- Job: the barrel of an air cylinder, in which a piston runs and which two end caps close.
- Caps: their flat seats are 188 mm apart. Each has a gasket groove out to 52 mm diameter; the barrel may bear only outside it.
- Gaskets: an elastic band of 50.8 mm free diameter, 2.5 mm in from each seat, must be squeezed to 50 mm.
- Piston: its seal is made for a 50 mm bore and is 50.8 mm across when free. It enters from one end and runs at up to 800 mm/s.
- Room: four tie rods on a 47 mm square leave 60 mm diameter.
- Loads: 16.7 kN of end clamping, up to 33.2 kN once the cylinder is mounted; air at 1.0 MPa, proof 1.5 MPa.
- Environment: -20 to 70 °C, air filtered to 40 µm. Low mass matters.
- 20,000 a year.

The end seats set the wall, since pressure alone gives only 1.5 x 25 / 2.5 = 15 MPa of hoop stress. At 55 mm outside, less a 0.1 mm edge chamfer, 235 mm² bears outside the 52 mm groove and carries 16.7 kN at 71 MPa, and 33.2 kN at 141 MPa.

Drawn 6063-T6 tube keeps the mass near 0.21 kg. It is sawn, faced to 188 mm, honed and hard anodised for a bore that resists wear. The layer is 0.025 mm thick and half of it grows inward on each side, so the bore is honed to 50.025 mm to finish at 50.

Both ends open to 51.4 mm over a length of 2.5 mm. The free seal and the gasket band, both 50.8 mm, therefore enter without meeting a sharp edge, and the band is fully squeezed where the taper ends.

CAD program (CadQuery, mm):

```python
"""Tube."""

import cadquery as cq

BORE = 50
STROKE = 150
TUBE_D, TUBE_L = 55, STROKE + 38
TUBE_LEAD_L, TUBE_LEAD_H, TUBE_EDGE = 2.5, 0.7, 0.1
ANODISE = 0.025  # half of it grows into the bore, on each side
HONED_D = BORE + ANODISE

mouth = BORE + 2 * TUBE_LEAD_H  # lead-in for the piston seal

tube = (
    cq.Workplane("XZ")
    .polyline([
        (mouth / 2, 0),
        (TUBE_D / 2, 0),
        (TUBE_D / 2, TUBE_L),
        (mouth / 2, TUBE_L),
        (HONED_D / 2, TUBE_L - TUBE_LEAD_L),
        (HONED_D / 2, TUBE_LEAD_L),
    ])
    .close()
    .revolve(360, (0, 0, 0), (0, 1, 0))
    .edges(cq.selectors.RadiusNthSelector(-1))
    .chamfer(TUBE_EDGE)
)

result = tube
```
